- The last pinion of a servo's drive: it turns the output gear and is itself turned by a wheel fixed to it.
- Heights start at the thrust face on which it runs; a ceiling lies at 6.1.
- Axle: a fixed, hardened pin of 1.5 mm.
- Output gear: 21 teeth, module 0.4, 20°, profile shift -0.4, from 2.55 to 5.95, axis 6.0 mm away.
- The wheel is a hardened disc 2.2 mm thick, 8.76 mm across. It must sit below the output gear and clear the thrust face; its hole may have any shape.
- Stall: 0.93 N m at the output, which puts 221 N on the teeth. Free speed 246 rpm.
- Greased, -15 to 70 °C.
- 3,000 needed each year.

A tooth load of 221 N on a gear this small asks for case-hardened 16MnCr5. The centre distance gives nine teeth. Shifted out by 0.4, they are thicker at the root, and the tips are topped to 4.64 mm to keep a land.

Under the teeth, 0.70 mm of rim remains round the bore. That bore is 1.52 mm, reamed before hardening, and its 0.02 mm of play allows for shrink and bow in the quench.

The wheel needs a positive drive, so I hob the teeth over the whole length and turn them down to 3.8 mm where the wheel sits. The stubs enter a toothed hole and their soft ends are staked outward. The full teeth form the shoulder at 2.35 mm and run to 6.0 mm, which covers the output gear and leaves 0.1 mm of float.

At the bottom, a collar 2.15 mm across and 0.15 mm high takes the thrust and keeps the wheel from rubbing.

CAD program (build123d, mm):

```python
"""Fifth pinion."""

from math import acos, cos, pi, radians, sin, tan
from build123d import *

LEAD_IN = 0.3
STAGES = {
    1: (0.3, 8, 27, 0.8, 0.018),
    2: (0.3, 9, 28, 0.8, 0.015),
    3: (0.3, 9, 28, 1.3, 0.01),
    4: (0.3, 9, 28, 2.2, 0.01),
    5: (0.4, 9, 21, 3.4, 0.009),
}
MODULE, PINION_TEETH, WHEEL_TEETH, FACE, BACKLASH = ({n: row[k] for n, row in STAGES.items()} for k in range(5))
PRESSURE_ANGLE, SHIFT = 20, 0.4  # pinions are shifted out and wheels in
TOPPING = 0.1  # in modules, leaves a land on the pinions' teeth
PINION_D = {n: MODULE[n] * (PINION_TEETH[n] + 2 * (1 + SHIFT - TOPPING)) for n in STAGES}
PINION_L = {1: 2, 2: 2, 3: 2.5, 4: 4, 5: 6}
STUB_D = {2: 2.9, 3: 2.9, 4: 2.9, 5: 3.8}
STAKE = 0.2
COLLAR_D, COLLAR_L = 2.15, 0.15  # thrust collar under each wheel
PIN_A_D, PIN_B_D = 1, 1.5  # the thin pin leaves the fourth pinion rim enough for the stall torque
PIN_D = {2: PIN_A_D, 3: PIN_B_D, 4: PIN_A_D, 5: PIN_B_D}
PIN_PLAY = 0.02


def polar(r, angle):
    return r * cos(angle), r * sin(angle)


def teeth(module, count, shift, outside, thinning):
    """Involute teeth on a blank of that outside diameter; one tooth points along X."""
    alpha, pitch = radians(PRESSURE_ANGLE), module * count / 2
    base, root, tip = pitch * cos(alpha), pitch - module * (1.25 - shift), outside / 2
    thickness = module * (pi / 2 + 2 * shift * tan(alpha)) - thinning
    start = max(base, root)
    flank = []
    for r in (start, start + (tip - start) * 0.4, tip):
        roll = acos(base / r)
        flank.append((r, thickness / (2 * pitch) + tan(alpha) - alpha - tan(roll) + roll))
    foot, step = flank[0][1], 2 * pi / count
    with BuildSketch(mode=Mode.PRIVATE) as outline:
        with BuildLine():
            for middle in (k * step for k in range(count)):
                for side in (-1, 1):
                    ThreePointArc(*[polar(r, middle + side * half) for r, half in flank])
                    if start > root:
                        Line(polar(root, middle + side * foot), polar(start, middle + side * foot))
                ThreePointArc(*[polar(tip, middle + side * flank[2][1]) for side in (-1, 0, 1)])
                Line(polar(root, middle + foot), polar(root, middle + step - foot))
        make_face()
    return outline.sketch


def pinion_teeth(stage):
    return teeth(MODULE[stage], PINION_TEETH[stage], SHIFT, PINION_D[stage], BACKLASH[stage])


def turned(profile, x=0):
    """A body about an upright axis at x, from (radius, z) that begin and end on the axis."""
    with BuildPart(mode=Mode.PRIVATE) as body:
        with BuildSketch(Plane.XZ):
            Polygon(*profile, align=None)
        revolve(axis=Axis.Z)
    return Pos(x, 0) * body.part


def pinion_profile(stage, staked):
    """(radius, z) from the collar to the teeth. Until they are staked, the stubs end in a lead-in."""
    collar, seat, shoulder = COLLAR_D / 2, STUB_D[stage] / 2, COLLAR_L + FACE[stage - 1]
    end = [(collar, COLLAR_L), (seat + STAKE, COLLAR_L), (seat, COLLAR_L + STAKE)] if staked else [(seat, LEAD_IN)]
    return [(collar, 0), *end, (seat, shoulder), (PINION_D[stage] / 2, shoulder)]


stage = 5
staked = True

with BuildPart() as pinion:
    extrude(pinion_teeth(stage), amount=PINION_L[stage], dir=(0, 0, 1))
    *stubs, (tip, shoulder) = pinion_profile(stage, staked)
    add(turned([(0, 0), *stubs, (2 * tip, shoulder), (2 * tip, PINION_L[stage]), (0, PINION_L[stage])]), mode=Mode.INTERSECT)
    Hole((PIN_D[stage] + PIN_PLAY) / 2)

result = pinion.part
```
